This insert slides into a plug from behind, braces eight wire-cutting forks and carries the lid's hinge. 500,000 a year, V-0. In mm, x runs back from the nose face, z up from the contact face.

- Board: z 1.65–2.65, 9.4 wide behind x 28.5. Forks, 0.4×2.0: across at (24.2, 3), (22.9, 1), (24.2, −1), (22.9, −3); lengthwise at x 28.5 and 31.5, y ±3.6; tips z 6.95.
- Body: nose 9.6 wide inside, channel 11.8; windows end at x 13.55 (z 2.6–5.6) and 30.85 (z 1.65–4.0); hooks at z 4.5, x 15.3–18.3, outside y ±4.85.
- Lid: jaws at x 16.2, z 9.3, bores 2.2 (y 2.5–3.7) and 1.4 (to 4.65), pull up 82 N; stop its front underside (z 7.05) at 52° open.
- Wire block: x 21.5–33.5, stands at z 3.85.
- Cable: 6.0–8.5 jacket on z 7.9, 50 N pull, 1.8 tie at x 38.5; the lid's half starts at z 6.85.

The part is built round a 1.2 mm deck lying on the board, with 0.6 mm slots that leave each fork 0.1 mm a side. It is moulded in V-0 polycarbonate, with side slides under the hinge bar and a rear slide for the flange.

The bar is 2.0 mm thick on a 4.6 mm web. At 41 N a side, 0.75 mm out, it sees 41 x 0.75 / 0.785 = 39 MPa. Its ends step down to 1.2 mm for the smaller bores. A slope ahead of the web stops the lid at 52 degrees.

The web's rear face and two posts leave the wire block 0.1 mm at each end. The posts reach z 8.8, 1.85 mm above the fork tips, so the block is lined up before it cuts.

Two arms, 1.0 mm thick, snap into the nose windows and two barbs into the rear ones. The cable neck is cut well back on one side, so the tie pulls the jacket itself onto 0.4 mm teeth.

The model, in FreeCAD:

```python
"""Carrier."""

from math import cos, radians, sin, tan
import FreeCAD as App
import Part
from FreeCAD import Vector

DRAFT = 0.6  # degrees
SLOPE = tan(radians(DRAFT))
WALL = 1.2
GAP = 0.1
PLAY = 0.2
NOSE_L = 13.55
SLOT_DEPTH = 1.65
BODY_W = 14.15
BOTTOM = -1.0
CHANNEL_X, CHANNEL_W = 15.3, 11.8
REAR_WINDOW_X = (28.75, 30.85)
GROOVE_W = 9.3
HOOK_Z = (4.5, 5.9)
BOARD_Z, BOARD_T = SLOT_DEPTH, 1.0
BOARD_TOP = BOARD_Z + BOARD_T
BOARD_X, BOARD_W = (0.8, 15.4, 28.5, 33.4), (9.1, 11.5, 9.4)  # tongue, middle and tail
FORK_T = 0.4
LEG_HOLE = 0.8
FORK_W = 2.0
FRONT_X, FORK_PITCH = (24.2, 22.9), 2.0  # front forks, staggered so that spread tines can't touch
SIDE_X, SIDE_Y = (28.5, 31.5), 3.6
FRONT_FORKS = {pin: (FRONT_X[k % 2], (1.5 - k) * FORK_PITCH) for k, pin in enumerate((1, 2, 7, 8))}
SIDE_FORKS = {3: (SIDE_X[0], SIDE_Y), 6: (SIDE_X[1], SIDE_Y), 4: (SIDE_X[1], -SIDE_Y), 5: (SIDE_X[0], -SIDE_Y)}
FORKS = FRONT_FORKS | SIDE_FORKS
INNER_W = CHANNEL_W - 2 * GAP
DECK_Z, FRONT_TOP, BULKHEAD_X, JACKET_X = BOARD_TOP + WALL, 5.5, 33.6, 34.8
ARM_X, ARM_Y, ARM_T, ARM_BARB = (11.6, 17.3), 2.8, 1.0, 0.35
CORNER_T, TONGUE_W, BARB = 1.1, 3.8, 0.4
HINGE_X, HINGE_Z, BAR_D, BAR_L = 16.2, 9.3, 2.0, 7.2
PIN_D, PIN_L = 1.2, 9.1  # the bar steps down in the upper jaws, to leave them a stronger neck
GUIDE_X, GUIDE_Y, GUIDE_Z, LEAD = 21.4, (3.0, 4.2), 8.8, 0.5  # the web's rear face and two posts find the holder before the forks do
WEB_W = 4.6  # carries the bar
WEB = [(ARM_X[1], DECK_Z), (GUIDE_X, DECK_Z), (GUIDE_X, GUIDE_Z - LEAD), (GUIDE_X - LEAD, GUIDE_Z + 0.2), (18.0, 10.0), (HINGE_X, 10.0), (15.9, 8.5), (ARM_X[1], 7.3)]
OPEN = 52  # degrees at which the cap stops on the carrier, just short of the latch's pad, which bars a wider swing
SPLIT_Z, PLATE_X, NECK_X, FLANGE_X, END_X = 6.85, 35.9, 37.1, 39.9, 41.7
AXIS_Z, BORE, BORE_R = 7.9, 8.7, 3.2  # passes jackets of 6 to 8.5
CARRIER_NECK_Y = -3.3  # cut back, so that the tie wraps the jacket by 100 degrees
NECK = BORE + 2 * WALL
GRIP_X, GRIP_L, GRIP_H = (NECK_X + 0.3, FLANGE_X - 0.9), 0.7, 0.4  # saw teeth that bite the jacket either side of the tie
TIE_WINDOW, TIE_WINDOW_Y, TIE_WINDOW_Z = (2.8, 2.1), 3.3, 1.1
CAP_TOP = AXIS_Z + NECK / 2
CAP_INSIDE_W = 9.3
TOE_Z = 7.05


def span(ends):
    """Middle and length of a range; a single number is a width about the middle plane."""
    return (sum(ends) / 2, abs(ends[1] - ends[0])) if isinstance(ends, tuple) else (0, ends)


def block(x, y, z, draft=0):
    """Extrudes a rectangle from z[0] to z[1], narrowing by the draft."""
    (cx, length), (cy, width) = span(x), span(y)
    if not draft:
        return Part.makeBox(length, width, z[1] - z[0], Vector(cx - length / 2, cy - width / 2, z[0]))
    a, b, height = length / 2, width / 2, abs(z[1] - z[0])
    inset = height * tan(radians(draft))
    wedge = Part.makeWedge(-a, 0, -b, inset - b, inset - a, a, height, b, b - inset, a - inset)  # narrows along y
    turn = 90 if z[1] > z[0] else -90
    return wedge.rotated(Vector(0, 0, 0), Vector(1, 0, 0), turn).translated(Vector(cx, cy, z[0]))


def prism(points, way):
    """Extrudes the closed outline through the points."""
    return Part.Face(Part.makePolygon(points + points[:1])).extrude(way)


def with_mirror_image(shape):
    """The shape and its image on the other side of the middle plane."""
    return shape.fuse(shape.mirror(Vector(0, 0, 0), Vector(0, 1, 0)))


def round_below(solid, radius):
    """Fillets the lower edges along x."""
    middle = solid.CenterOfMass.z
    edges = [e for e in solid.Edges if abs(e.tangentAt(e.FirstParameter).x) > 0.999 and e.CenterOfMass.z < middle]
    return solid.makeFillet(radius, edges)


def front_top_edge(solid):
    """The upper edge of a block's front face."""
    box = solid.BoundBox
    return [e for e in solid.Edges if e.CenterOfMass.x < box.XMin + 0.01 and e.CenterOfMass.z > box.ZMax - 0.01]


def fork_slots(width, z, draft=0):
    """A slot for each fork, from z[0] to z[1]."""
    length = FORK_W + 2 * GAP
    places = [(x, y, width, length) for x, y in FRONT_FORKS.values()]
    places += [(x, y, length, width) for x, y in SIDE_FORKS.values()]
    return [block((x - dx / 2, x + dx / 2), (y - dy / 2, y + dy / 2), z, draft) for x, y, dx, dy in places]


def bore():
    """The cable's way through bulkhead, neck and flange."""
    way = round_below(block((JACKET_X, END_X + 1), BORE, (AXIS_Z - BORE / 2, AXIS_Z + BORE / 2)), BORE_R)
    for x in GRIP_X:
        tooth = [(0, 0), (GRIP_L, 0), (GAP, GRIP_H), (0, GRIP_H)]
        way = way.cut(prism([Vector(x + dx, dy - BORE / 2, 0) for dx, dy in tooth], Vector(0, 0, CAP_TOP)))
    return way


def tie_windows():
    """Two windows in the flange, for the tie at a bent exit."""
    width, height = TIE_WINDOW
    return [
        block((FLANGE_X, END_X + 1), (y - width / 2, y + width / 2), (TIE_WINDOW_Z - height / 2, TIE_WINDOW_Z + height / 2))
        for y in (TIE_WINDOW_Y, -TIE_WINDOW_Y)
    ]


def rear_end():
    """Flange, far wall, rear plate and part of the neck, from the split down to the bottom."""
    height = SPLIT_Z - BOTTOM
    flange = round_below(block((NECK_X - 0.5, END_X), BODY_W, (SPLIT_Z, BOTTOM), DRAFT), 0.5)
    flare = SLOPE * height
    tie_gap = block(  # gap for the tie, widest at the bottom
        (BULKHEAD_X - flare, FLANGE_X + flare), (-BODY_W, BODY_W / 2 - WALL + flare), (BOTTOM, SPLIT_Z), DRAFT
    )
    plate = round_below(block((PLATE_X, NECK_X), BODY_W, (SPLIT_Z, BOTTOM), DRAFT), 0.4)
    panel = round_below(block((END_X - 0.5, END_X + 0.2), BODY_W - 1, (BOTTOM + 0.5, SPLIT_Z)), 0.2)  # raised panel on the rear face
    # neck, open on the far side so that the tie bears on the jacket
    neck = round_below(block((NECK_X - 0.5, FLANGE_X + 0.5), NECK, (AXIS_Z - NECK / 2, CAP_TOP)), BORE_R + WALL)
    neck = neck.cut(block((PLATE_X, END_X), (CARRIER_NECK_Y, NECK), (BOTTOM, 2 * CAP_TOP)))
    return (
        flange.cut(tie_gap)
        .fuse(plate)
        .fuse(panel)
        .fuse(neck)
        .cut(block((PLATE_X - 1, END_X + 1), 2 * BODY_W, (SPLIT_Z, 2 * CAP_TOP)))
        .cut(tie_windows())
    )


side, barb_y, wall_x = INNER_W / 2, GROOVE_W / 2 + SLOPE * NOSE_L + ARM_BARB, ARM_X[1] + CORNER_T

carrier = block((ARM_X[1], BULKHEAD_X), INNER_W, (BOARD_TOP, DECK_Z))  # deck, on the board

# cross wall, corner blocks, and two barbed arms for the nose windows
outline = [
    (wall_x, 0), (wall_x, side), (BOARD_X[1], side), (BOARD_X[1], side - CORNER_T), (ARM_X[1], side - CORNER_T),
    (ARM_X[1], ARM_Y + ARM_T), (NOSE_L - GAP, ARM_Y + ARM_T), (NOSE_L - GAP, barb_y), (NOSE_L - 0.5, barb_y), (ARM_X[0], barb_y - 0.8),
    (ARM_X[0], ARM_Y), (ARM_X[1], ARM_Y), (ARM_X[1], 0),
]
front = prism([Vector(x, y, BOARD_TOP) for x, y in outline], Vector(0, 0, FRONT_TOP - BOARD_TOP))
corners = [
    e for e in front.Edges
    if e.BoundBox.ZLength > 1 and abs(e.CenterOfMass.x - ARM_X[1]) < GAP and e.CenterOfMass.y > 1
]
front = with_mirror_image(front.makeFillet(0.3, corners))
carrier = carrier.fuse(front)
carrier = carrier.fuse(block((ARM_X[1], GUIDE_X - WALL), CAP_INSIDE_W - 2 * PLAY, (BOARD_TOP, FRONT_TOP)))  # takes the web's pull out to the hooks
for y in (CAP_INSIDE_W / 2 - PLAY, side), (-side, PLAY - CAP_INSIDE_W / 2):  # the corner blocks are cut down to slide under the housing's hooks
    carrier = carrier.cut(block((CHANNEL_X, wall_x), y, (HOOK_Z[0] - 0.15, FRONT_TOP)))

tongue = block(ARM_X, TONGUE_W, (BOARD_TOP, FRONT_TOP))
tongue = tongue.makeFillet(WALL, front_top_edge(tongue))
tongue = tongue.cut(block((ARM_X[0] + WALL, ARM_X[1]), TONGUE_W - 2 * WALL, (BOARD_TOP, FRONT_TOP - WALL)))
carrier = carrier.fuse(tongue)

# the open cap's cross plate lands flat on this slope
foot = HINGE_X + (HINGE_Z - TOE_Z - (HINGE_Z - FRONT_TOP) * cos(radians(OPEN))) / sin(radians(OPEN))
outline = [(foot, FRONT_TOP), (ARM_X[1], FRONT_TOP), (ARM_X[1], FRONT_TOP + (ARM_X[1] - foot) * tan(radians(OPEN)))]
stop = prism([Vector(x, -TONGUE_W / 2, z) for x, z in outline], Vector(0, TONGUE_W, 0))
web = prism([Vector(x, -WEB_W / 2, z) for x, z in WEB], Vector(0, WEB_W, 0))
carrier = carrier.fuse(stop).fuse(web)
carrier = carrier.cut(block((ARM_X[1] + WALL, GUIDE_X - WALL), WEB_W - 2 * WALL, (BOARD_TOP, GUIDE_Z - WALL), DRAFT))  # cored from below

# hinge bar
for diameter, length in (BAR_D, BAR_L), (PIN_D, PIN_L):
    carrier = carrier.fuse(Part.makeCylinder(diameter / 2, length, Vector(HINGE_X, -length / 2, HINGE_Z), Vector(0, 1, 0)))

# skirts beside the board, with barbs for the rear windows
x0, x1, edge = REAR_WINDOW_X[0] + GAP, REAR_WINDOW_X[1] - GAP, BOARD_W[2] / 2 + GAP
outline = [(side + GAP + BARB / 2, BOARD_Z), (BODY_W, BOARD_Z), (side + GAP + BARB, DECK_Z)]
lean = prism([Vector(0, y, z) for y, z in outline], Vector(BULKHEAD_X, 0, 0))  # the barbs lean as the housing's walls do when they spread
outline = [
    (x0, edge), (BULKHEAD_X, edge), (BULKHEAD_X, side), (x1, side),
    (x1, side + GAP + BARB), (x1 - 0.5, side + GAP + BARB), (x0, side),
]
skirt = prism([Vector(x, y, BOARD_Z) for x, y in outline], Vector(0, 0, DECK_Z - BOARD_Z)).cut(lean)
carrier = carrier.fuse(with_mirror_image(skirt))
carrier = carrier.fuse(block((BULKHEAD_X, PLATE_X + 0.5), INNER_W, (BOARD_Z, SPLIT_Z)))

# guide the holder and stop the jacket; the cores pass between them
posts = block((BULKHEAD_X, JACKET_X), 2 * GUIDE_Y[1], (SPLIT_Z, GUIDE_Z))
posts = posts.makeChamfer(LEAD, front_top_edge(posts))
carrier = carrier.fuse(posts).cut(block((BULKHEAD_X, JACKET_X), 2 * GUIDE_Y[0], (DECK_Z, GUIDE_Z)))

carrier = carrier.fuse(rear_end()).cut(bore())
carrier = carrier.cut(fork_slots(FORK_T + 2 * GAP, (0, DECK_Z)))  # these brace the forks
carrier = carrier.cut(fork_slots(FORK_T + 2 * (GAP + PLAY), (BOARD_TOP, BOARD_TOP + LEAD), 30))  # lead-in for the forks' tips
carrier = carrier.cut(  # room for the solder
    [Part.makeCylinder(LEG_HOLE / 2 + 0.3, PLAY, Vector(x, y, BOARD_TOP)) for x, y in FORKS.values()]
)

result = carrier.removeSplitter()
Part.show(result)
```
